- Connects two silicon solar cells in series, from the sunny face of one to the back of the next. Soldered at both.
- Datum: centre line of the first cell, on its sunny face; y toward the next cell.
- Cells are 6.8 mm wide, 52 mm long and 0.3 mm thick, in one plane, 8.1 mm from centre to centre.
- Current: 105 mA.
- Over the face there is 0.35 mm of height in a groove 3 mm wide. Between the cells the way is also 3 mm wide.
- The cells are brittle: no bend may bear on an edge.
- Sunny sill, up to 60 °C.
- 80,000 a year.

Flat copper wire, 1.4 x 0.2 mm, fits the 0.35 mm over the cell and covers only 1.4 / 52 = 2.7% of its face. Over 11.5 mm its resistance is below a milliohm, so 105 mA loses nothing that matters. A tin finish helps the solder to wet.

The ribbon runs across the full 6.8 mm of the first face, then drops by the cell's thickness and its own, 0.5 mm, and ends 3.35 mm in under the next cell. The gap between the cells is 1.3 mm. A 45 degree crimp with 0.4 mm bends takes about 0.83 mm of it, which leaves some 0.2 mm to each brittle edge.

It is cut from the coil and crimped in one form, with no other work.

The model, in CadQuery:

```python
"""Link ribbon."""

from math import cos, radians, sin, tan
import cadquery as cq

CELL_WIDTH = 6.8
CELL_THICKNESS = 0.3
CELL_PITCH = 8.1
RIBBON_WIDTH, RIBBON, RIBBON_BEND = 1.4, 0.2, 0.4
RIBBON_CRIMP = 45
RIBBON_TAIL = 4


def link_path():
    """Centre line (y, z) from the face of one cell to the back of the next."""
    drop = CELL_THICKNESS + RIBBON
    run, gap = drop / tan(radians(RIBBON_CRIMP)), CELL_PITCH / 2
    return [(-CELL_WIDTH / 2, RIBBON / 2), (gap - run / 2, RIBBON / 2), (gap + run / 2, RIBBON / 2 - drop), (gap + RIBBON_TAIL, RIBBON / 2 - drop)]


path = link_path()
start, upper, lower, end = path

# Each bend starts and ends this far from its corner
setback = RIBBON_BEND * tan(radians(RIBBON_CRIMP / 2))
dy = setback * cos(radians(RIBBON_CRIMP))
dz = setback * sin(radians(RIBBON_CRIMP))

centre_line = (
    cq.Workplane("YZ")
    .moveTo(*start)
    .lineTo(upper[0] - setback, upper[1])
    .tangentArcPoint((upper[0] + dy, upper[1] - dz), relative=False)
    .lineTo(lower[0] - dy, lower[1] + dz)
    .tangentArcPoint((lower[0] + setback, lower[1]), relative=False)
    .lineTo(*end)
    .wire()
)

strip = (
    cq.Workplane(cq.Plane(origin=(0, *start), xDir=(1, 0, 0), normal=(0, 1, 0)))
    .rect(RIBBON_WIDTH, RIBBON)
    .sweep(centre_line)
)

result = strip
```
